Four rods run the length of a submersible's hull and hold its bow closure to the frame. I need one rod design, 2,000 pieces a year, for fresh and sea water.

Taking the bow nut's seat as zero, the stern nut's seat is at 288 mm. Everything the rod passes through has 5.5 mm holes, and a cosmetic sleeve with a 5.4 mm bore covers the middle. Locking nuts sit on the rod from 18 to 24.2 mm and from 278.8 to 285 mm. The outer nuts are closed dome nuts that take at most 6 mm of rod; they must seat before the rod bottoms. They are tightened to 0.4 N m, and the bow ones come off at each service. All the nuts are stainless steel, and their threads are fitted with silicone grease. Trapped air can add 75 N to each rod.

Tightening sets the load. At 0.4 N m an M5 nut pulls about 0.4 / (0.2 x 0.005) = 400 N. With the 75 N from trapped air that is 475 N on 14.2 mm², or 33 MPa. If the grease halves the friction, the nut pulls 800 N, and 875 N in all is 62 MPa, against a yield of about 275 MPa. That needs no steel, so the rod is 6061-T6 aluminium, anodised against the water. The stainless nuts wear the anodising off the threads in time, and bare aluminium corrodes beside them in sea water. So the bow threads are cleaned and greased afresh at each service, and a rod with pitted threads is replaced.

The diameter is 5 mm, which passes the 5.5 mm holes and the sleeve. The length is 298 mm: the 288 mm between the seats and 5 mm into each dome nut. That leaves 1 mm before the nut's end, so the nut always clamps the joint and not the rod.

It is cut from round stock and threaded for 32 mm at each end, since the bow's locking nut ends 29 mm from the tip. A 0.5 mm chamfer on both ends helps the nuts start, which matters on a joint that is opened regularly.

The part in build123d (millimetres):

```python
"""Tie rod along Z, centred on the origin: the bow nut's seat is at z = -144, the stern nut's at z = 144.
The constants in X count from the hull's middle, with the bow at -X."""

from build123d import *

SHEET = 3
BULKHEAD_X = 133.5
ROD_D = 5
ROD_PROUD = 5
HULL_END = BULKHEAD_X + SHEET
RING_T = 15
BOW_NUT_X = -HULL_END - RING_T
STERN_NUT_X = HULL_END
TIE_ROD_L = STERN_NUT_X - BOW_NUT_X + 2 * ROD_PROUD
length = TIE_ROD_L

with BuildPart() as part:
    Cylinder(ROD_D / 2, length)
    chamfer(part.edges().filter_by(GeomType.CIRCLE), 0.5)

result = part.part
```
